Slurry dries on the strip that our saw's bronze keepers slide on, and it would grind them away. Each end of both keepers needs a wiper: 240 a year, changed on site.

In the end view, y runs toward the strip and z up. The strip's face stands at y 57.5 and its lower edge at z 0; both have to be wiped. The keeper's end is an L: an upright from y 0 to 57.4, up to z 58, and a toe out to y 75 and down to z -35. It has M6 threads at (43, 46) and (62, -16), 10 deep. A 2 mm steel plate backs the wiper, and the M6 screws are 16 long. The keeper moves both ways at up to 107 mm/s, greased and wet.

Felt suits this place: it holds grease, follows the strip and doesn't scratch it. At 240 a year a simple knife die cuts the outline and both holes in one stroke.

The shape is an angle round the strip's corner, with legs 28 wide. Its inner edges lie at y 58.5 and z 1, so they overlap the strip by 1 on both faces and are pressed on when fitted. The upright leg ends at z 58 and the lower one at y 75, level with the keeper.

It is 6 thick. With the 2 mm plate, the 16 long screws still have 8 in the keeper's threads. The holes are 6.6.

The blank is flat and alike on both faces, so it is turned over for the opposite end and one spare fits all four places.

CAD program (build123d, mm):

```python
"""Keeper wiper, drawn flat: x and y here are y and z of the end view, from the same origin, and z is its thickness."""

from build123d import *

RIGHT = (1, 0, 0)
BACK = (0, 1, 0)
UP = (0, 0, 1)
CUT = Mode.SUBTRACT
CLEAR = {4: 4.5, 5: 5.5, 6: 6.6, 8: 9, 10: 11, 12: 13.5, 16: 17.5, 20: 22}  # clearance holes
WIPER = (80, 40, 6)
STRIP_Y = -192.5
KEEPER_PLAY = 0.1
APRON = (1020, 95, 514)
APRON_Y = -345
SHOE = (80, 75, 35, 58)
SHOE_WIPER, SHOE_WIPER_SCREWS = 27, [(43, 46), (62, -16)]  # from the strip's faces to the outer edges of the felt's legs


def at(point, way, x_way=None):
    """A place whose z axis points along way."""
    return Plane(point, x_dir=x_way or (BACK if abs(way[0]) == 1 else RIGHT), z_dir=way).location


def rounds(points, way, d, length, mode=Mode.ADD):
    with Locations(*[at(point, way) for point in points]):
        Cylinder(d / 2, length, align=(Align.CENTER, Align.CENTER, Align.MIN), mode=mode)


def holes(points, way, d, depth):
    rounds(points, way, d, depth, CUT)


def outline(plane, points):
    """A sketch through (u, v) or (u, v, corner radius)."""
    with BuildSketch() as flat:
        Polygon(*[p[:2] for p in points], align=None)
        for u, v, r in (p for p in points if len(p) == 3):
            fillet(flat.vertices().sort_by_distance((u, v, 0))[0], r)
    return plane * flat.sketch


def prism(plane, points, length, mode=Mode.ADD, taper=0):
    extrude(outline(plane, points), length, taper=taper, mode=mode)


SHOE_FACE = STRIP_Y - KEEPER_PLAY - APRON_Y - APRON[1]
t = WIPER[2]
gap = -1

(_, reach, _, h), face = SHOE, SHOE_FACE + KEEPER_PLAY
with BuildPart() as blank:
    prism(Plane.XY, [(face - SHOE_WIPER, -SHOE_WIPER, 4), (reach, -SHOE_WIPER), (reach, -gap), (face - gap, -gap), (face - gap, h), (face - SHOE_WIPER, h)], t)
    holes([(x, y, 0) for x, y in SHOE_WIPER_SCREWS], UP, CLEAR[6], t)

result = blank.part
```
